This is the upper skin of a machine cabinet's right end: front, top and back. Heights from the floor; x from the machine's middle, y from mid-cabinet, front negative.

It continues a lower cover that spans x = 930 to 1080, y = ±390 and ends at 864.5. Flat walls at x = 930 and 1078 will be welded inside it. The inner one is open below 1432, so the space under the top is awkward to reach. A roof beam lies on top at 1524.6 with M4 screws at x = 943, y = ±60; it brings about 350 N.

A signal tower stands on top at (1035, -125): three M4 screws on a 50 mm circle and a 16 mm cable stub.

Controls for 22 mm panel holes, all at x = 1007. Front: emergency stop at 1428, buttons at 1343, 1281, 1219, 1157 and 920. Back: emergency stop at 1428.

Visible, painted, 120 a year.

Front, top and back are one strip of 1.9 mm DC01, 150 mm wide, laser-cut and bent into a U. There is no joint on the top, where dust would settle and a seam would show. The corners have a 20 mm inside radius. The legs start at height 865, half a millimetre above the lower cover, so the two never bind.

Alone the strip is floppy. The two flat walls welded inside make it a box. The roof beam's screws sit 10 mm from the inner wall, so the 350 N goes straight into that wall and hardly bends the sheet.

Loose nuts under the top would be awkward to hold once the walls are in. The screws of roof and tower therefore get pressed-in M4 nuts, in 5.4 mm holes.

The control holes are 22.3 mm, and the tower's cable hole is 16.5 mm. All are cut in the flat blank. Powder coating follows welding.

CAD program (build123d, mm):

```python
"""End arch right."""

import math
from dataclasses import dataclass, replace
from build123d import *

SHEET = 1.9
THREE_SIXTEENTHS = 4.76
INCH = 25.4
PITCH = {3: 0.5, 4: 0.7, 5: 0.8, 6: 1, 8: 1.25, 10: 1.5, 12: 1, 20: 2.5}  # M12 is a fine thread, the others are coarse
CLEARANCE = {3: 3.4, 4: 4.5, 5: 5.5, 6: 6.6, 8: 9, 10: 11}
COUNTERBORE = {3: 6.5, 4: 8.5, 5: 9.5, 6: 11, 8: 14.5}
CLINCH_HOLE = 5.4
HEIGHT = 1550
CABINET_X, CABINET_Y, POST_X, POST_TOP, POST_R = 1080, 390, 930, HEIGHT - INCH, 20
SEAM_Z = 865
ROOF_X = 955
STRIP_X = 1007
STOP_Z = 1428
BUTTON_HOLE = 22.3
RIGHT_BUTTONS = {"Start button": 1343, "Pause button": 1281, "Reset button": 1219, "Power button": 1157, "Lamp button": 920}
TOWER_AT = (1035, -125, POST_TOP)
UP, DOWN, RIGHT, LEFT, BACK, FRONT = (Vector(v) for v in ((0, 0, 1), (0, 0, -1), (1, 0, 0), (-1, 0, 0), (0, 1, 0), (0, -1, 0)))
CUT = Mode.SUBTRACT


def both(*sizes):
    return [side * size for size in sizes for side in (-1, 1)]


def grid(*axes):
    xs, ys, zs = (a if isinstance(a, (list, tuple)) else [a] for a in axes)
    return [Vector(x, y, z) for x in xs for y in ys for z in zs]


def ring(pcd, z, angles=(45, 135, 225, 315)):
    return [Vector(pcd / 2, 0, z).rotate(Axis.Z, a) for a in angles]


def facing(point, way, x=None):
    """A place at the point whose z looks along way."""
    return Plane(point, x_dir=x, z_dir=way).location


def point_at(place, point):
    return (place * Pos(Vector(point))).position


def way_at(place, way):
    return point_at(place, way) - place.position


def pegs(points, way, d, length, mode=Mode.ADD):
    with Locations(*[facing(p, way) for p in points]):
        Cylinder(d / 2, length, align=(Align.CENTER, Align.CENTER, Align.MIN), mode=mode)


def holes(points, way, d, depth):
    pegs(points, way, d, depth, CUT)


def tapped(points, way, d, depth):
    """Blind threads, with the core hole that runs on under the tap."""
    holes(points, way, d, depth)
    holes(points, way, round(d - PITCH[d], 1), depth + 2 * PITCH[d])


def outline(*corners):
    """A sketch through (u, v) corners; a third number rounds that corner."""
    with BuildSketch() as sketch:
        Polygon(*[c[:2] for c in corners], align=None)
        for corner in corners:
            if len(corner) > 2 and corner[2]:
                fillet(sketch.vertices().sort_by_distance((*corner[:2], 0))[0], corner[2])
    return sketch.sketch


def folded(t, *corners):
    """The section of a bent sheet: corners along one face, the metal to their left, inside radius t or a corner's third number."""
    points = [Vector(*c[:2]) for c in corners]
    runs = [(b - a).normalized() for a, b in zip(points, points[1:])]
    near, far = [], []
    for corner, point, before, after in zip(corners, points, runs[:1] + runs, runs + runs[-1:]):
        turn, r = before.cross(after).Z, corner[2] if len(corner) > 2 else t
        radii = (0, 0) if abs(turn) < 1e-9 else (r + t, r) if turn > 0 else (r, r + t)
        across = point + UP.cross(before + after) * (t / (1 + before.dot(after)))
        near.append((point.X, point.Y, radii[0]))
        far.append((across.X, across.Y, radii[1]))
    return outline(*near, *far[::-1])


def slab(sketch, axis, ends, mode=Mode.ADD):
    """Extrudes a sketch of (y, z), (x, z) or (x, y) between two places on the axis."""
    low, high = sorted(ends)
    plane = {"x": Plane.YZ.offset(low), "y": Plane.XZ.offset(-high), "z": Plane.XY.offset(low)}[axis]
    extrude(plane * sketch, amount=high - low, dir=plane.z_dir, mode=mode)


@dataclass(frozen=True)
class Bolts:
    """Like screws: points on the face that they draw shut, out toward their heads, grip from there to under the head."""
    kind: str
    d: int
    length: int
    grip: float
    points: list
    out: Vector

    @property
    def seats(self):
        return [p + self.out * self.grip for p in self.points]

    def at(self, place):
        return replace(self, points=[point_at(place, p) for p in self.points], out=way_at(place, self.out))

    def clear(self, sink=0):
        holes(self.points, self.out, CLEARANCE[self.d], self.grip)
        if sink:
            holes(self.seats, self.out, COUNTERBORE[self.d], sink)

    def tap(self, through=0):
        if through:
            holes(self.points, -self.out, self.d, through)
        else:
            tapped(self.points, -self.out, self.d, self.depth)

    def clinch(self, sheet):
        """The holes of their clinch nuts."""
        holes(self.points, -self.out, CLINCH_HOLE, sheet)

    def sockets(self):
        """The threads of a bought part."""
        holes(self.points, -self.out, self.d, self.depth)

    @property
    def depth(self):
        return math.ceil(self.length - self.grip + 1.5 * PITCH[self.d])


ROOF_BOLTS = Bolts("Cap", 4, 10, THREE_SIXTEENTHS, grid(both(ROOF_X - 12), both(60), POST_TOP), UP)
TOWER_BOLTS = Bolts("Button", 4, 10, 4, ring(50, 0, (90, 210, 330)), UP)


def button_holes(x, buttons, y):
    holes(grid(x, y, [STOP_Z, *buttons.values()]), BACK, BUTTON_HOLE, SHEET)


hand = 1
buttons = RIGHT_BUTTONS

with BuildPart() as arch:
    slab(folded(SHEET, (CABINET_Y, SEAM_Z), (CABINET_Y, POST_TOP, POST_R), (-CABINET_Y, POST_TOP, POST_R), (-CABINET_Y, SEAM_Z)), "x", (hand * POST_X, hand * CABINET_X))
    button_holes(hand * STRIP_X, buttons, -CABINET_Y)
    button_holes(hand * STRIP_X, {}, CABINET_Y - SHEET)  # the rear's stop button
    ROOF_BOLTS.clinch(SHEET)
    if hand > 0:
        TOWER_BOLTS.at(Pos(TOWER_AT)).clinch(SHEET)
        holes([Vector(TOWER_AT)], DOWN, 16.5, SHEET)

result = arch.part
```
